On both shafts of a Roots vacuum pump, at each end, a sleeve carries three piston rings that keep sump oil from the gas. That makes four a pump, 1,600 a year.

The rings are split, 62 mm outside, 57 mm inside and 2 mm thick. They stand still in a 62 mm bore, which begins at the barrel's end face and stays cylindrical for 13 mm. The sleeve turns inside them at 2,890 rpm, on a ground 45.01 mm journal.

It is clamped with 30 kN between the rotor's end face and an oil thrower. At the gear end the thrower's face lies 20 mm outside the barrel's end, and the rotor must run 0.2 mm inside it. At the free end the same sleeve sits 0.3 mm further in when cold, and moves out by that much as the rotor warms.

The sleeve has two jobs: it carries the rings, and its length places the rotor. From the thrower's face, 20 mm out, to a rotor 0.2 mm inside the barrel is 20.2 mm. Both faces are ground to that length, since any error goes straight into the end gap.

The groove sides run past standing rings at about π × 0.0595 × 48.2 = 9 m/s. I therefore turn the sleeve from heat-treated 42CrMo4 tube.

The grooves are 2.08 mm wide, which gives each ring 0.08 mm of side play. Their 56.5 mm floor stays 0.25 mm clear of the ring's inside. All three lie in the 12 mm next to the rotor, so the rings stay in the cylindrical part of the bore at either end, cold or warm.

The outside is 61.5 mm, 0.25 mm clear of the bore all round. Under the grooves 914 mm² remain, so the clamping force makes 30,000 / 914 = 33 MPa.

The model, in FreeCAD:

```python
"""Ring sleeve. Carries the piston rings, which stand still in their bore and slide along it as the rotor grows. Its length sets the gap at the gear end. z = 0 is the face against the rotor."""

import FreeCAD as App
import Part
from FreeCAD import Vector

HOUSING_HALF = 170
END_GAP_GEAR = 0.2
JOURNAL_D = 45
SLIP = 0.04
RING_BORE = 62
RING_T = 2
RING_ZS = (2, 6, 10)
RING_GROOVE_D = 56.5
RING_PLAY = 0.04
THROWER_AT = 190
RING_SLEEVE_L = THROWER_AT - HOUSING_HALF + END_GAP_GEAR


def annulus(outer, inner, height, z=0):
    base = Vector(0, 0, z)
    return Part.makeCylinder(outer / 2, height, base).cut(Part.makeCylinder(inner / 2, height, base))


sleeve = annulus(RING_BORE - 0.5, JOURNAL_D + SLIP, RING_SLEEVE_L)
sleeve = sleeve.makeChamfer(0.5, [e for e in sleeve.Edges if isinstance(e.Curve, Part.Circle)])
for z in RING_ZS:
    sleeve = sleeve.cut(annulus(RING_BORE, RING_GROOVE_D, RING_T + 2 * RING_PLAY, z - RING_PLAY))

result = sleeve
Part.show(result)
```
